- Closes the end of a support arm's tube and keeps a swivelling collar on it.
- Datum: the tube's end face, with plus pointing outward.
- Tube: aluminium, 34.9 outside, 31.7 inside, with a 4 mm hole through one wall at -20 for a locking pin 10 long.
- Collar: plastic, bore 35.2. It slides over the tube, and its floor, 2.5 thick with a central hole of 11.8, lies across the end. It must turn freely and come off for replacement.
- Side loads pass from the collar straight into the tube. Along the axis the plug takes up to 123 N either way.
- The locking pin may not stand out under the collar.
- Worn and handled daily, indoors. 300 a year.

Everything here is round, so the plug is turned from 6061, the same metal as the tube.

The body is 31.5 across and 27 long, with 0.1 all round for epoxy. On that area 123 N is about 0.05 MPa, so the bond has ample reserve. The pin backs it up. Its blind hole is deep enough for the pin to stand on the floor with its top 0.4 below the tube's surface, clear of the collar.

A flange 2 thick covers the tube's end and gives the collar's floor a face to turn on. From it rises a stub, 11.5 across and 2.7 high. An M8 screw tightens on the stub instead of on the plastic, so the collar keeps 0.2 of play however hard the screw is done up. Taking out that screw frees the collar.

CAD program (build123d, mm):

```python
"""Tip plug."""

from math import radians, tan
from build123d import *

PRESS = 0.03
TUBE_D = 34.9
TUBE_WALL = 1.6
TUBE_BORE = TUBE_D - 2 * TUBE_WALL
GLUE_GAP = 0.2
TIP_PLUG_L, TIP_FLANGE, TIP_STUB, TIP_THREAD = 27, 2, 11.5, (8, 14.5)
TIP_PIN_D, TIP_PIN_L, TIP_PIN_Z, TIP_PIN_SINK = 4, 10, -20, 0.4  # it stands on the floor of its hole, below the collar's bore
SPOOL_SEAT = 2.5
STUB_TOP = TIP_FLANGE + SPOOL_SEAT + 0.2
COARSE = {4: 0.7, 5: 0.8, 6: 1, 8: 1.25}


def turned(profile):
    """A solid of revolution about z from (radius, z) corners."""
    with BuildPart() as part:
        with BuildSketch(Plane.XZ):
            Polygon(*profile, align=None)
        revolve(axis=Axis.Z)
    return part.part


def blind(d, depth):
    """A drilled hole down from z = 0."""
    return turned([(0, 0), (d / 2, 0), (d / 2, -depth), (0, -depth - d / 2 / tan(radians(59)))])


def tapped(d, depth, pitch=None, point=118):
    """A blind tapped hole down from z = 0; the core drill goes 2.5 pitches further."""
    pitch = pitch or COARSE[d]
    core, end = (d - pitch) / 2, depth + 2.5 * pitch
    return turned([(0, 0), (d / 2, 0), (d / 2, -depth), (core, -depth), (core, -end), (0, -end - core / tan(radians(point / 2)))])


def facing(at, way, x_dir=None):
    """A place at a point, with its z along way."""
    return Plane(at, x_dir=x_dir, z_dir=way).location


r, R = (TUBE_BORE - GLUE_GAP) / 2, TUBE_D / 2 - 0.2
with BuildPart() as plug:
    add(turned([(0, -TIP_PLUG_L), (r - 0.8, -TIP_PLUG_L), (r, 0.8 - TIP_PLUG_L), (r, 0), (R, 0), (R, TIP_FLANGE - 0.5), (R - 0.5, TIP_FLANGE), (TIP_STUB / 2, TIP_FLANGE), (TIP_STUB / 2, STUB_TOP), (0, STUB_TOP)]))
    add(Pos(0, 0, STUB_TOP) * tapped(*TIP_THREAD), mode=Mode.SUBTRACT)
    add(facing((0, TUBE_D / 2, TIP_PIN_Z), (0, 1, 0)) * blind(TIP_PIN_D - PRESS, TIP_PIN_SINK + TIP_PIN_L), mode=Mode.SUBTRACT)

result = plug.part
```
